A coupling hub must be kept from creeping off the end of its drive shaft. The shaft is 12 mm in diameter and ends 0.2 mm inside the hub's face, with an M4 thread in its centre. The hub's keyway reaches 8 mm from the axis at its corners. In front of the face lies the coupling's rubber star, with an 18 mm hole through it, and the motor's shaft begins 16 mm away. The screw's head is 4 mm high. A key carries the torque, so this part sees only the screw's pull, at up to 3000 rpm in a dry, closed room. One goes into each machine, 30 a year.

The washer has to bear on the hub outside its bore and keyway, yet stay inside the rubber star. A diameter of 17 mm does both: it overlaps the hub's face from 12 mm outward, bridges the keyway with 0.5 mm to spare, and leaves 0.5 mm all round in the star's hole.

As the shaft ends 0.2 mm short, the screw pulls on the hub and not on the shaft's end. The hole is 4.5 mm for the M4 screw. With 2 mm of thickness, washer and head stand 6 mm into the 16 mm gap, well clear of the motor's shaft.

It is laser-cut from C45 sheet and deburred. Thirty flat discs a year justify no punch.

CAD program (OpenSCAD, mm):

```openscad
// Hub washer.

$fn = 96;

CLEARANCE = 4.5;  // clearance hole of an M4 screw
END_WASHER_T = 2;
d = 17;

eps = 0.01;

difference() {
    cylinder(d = d, h = END_WASHER_T);
    translate([0, 0, -eps])
        cylinder(d = CLEARANCE, h = END_WASHER_T + 2 * eps);
}
```
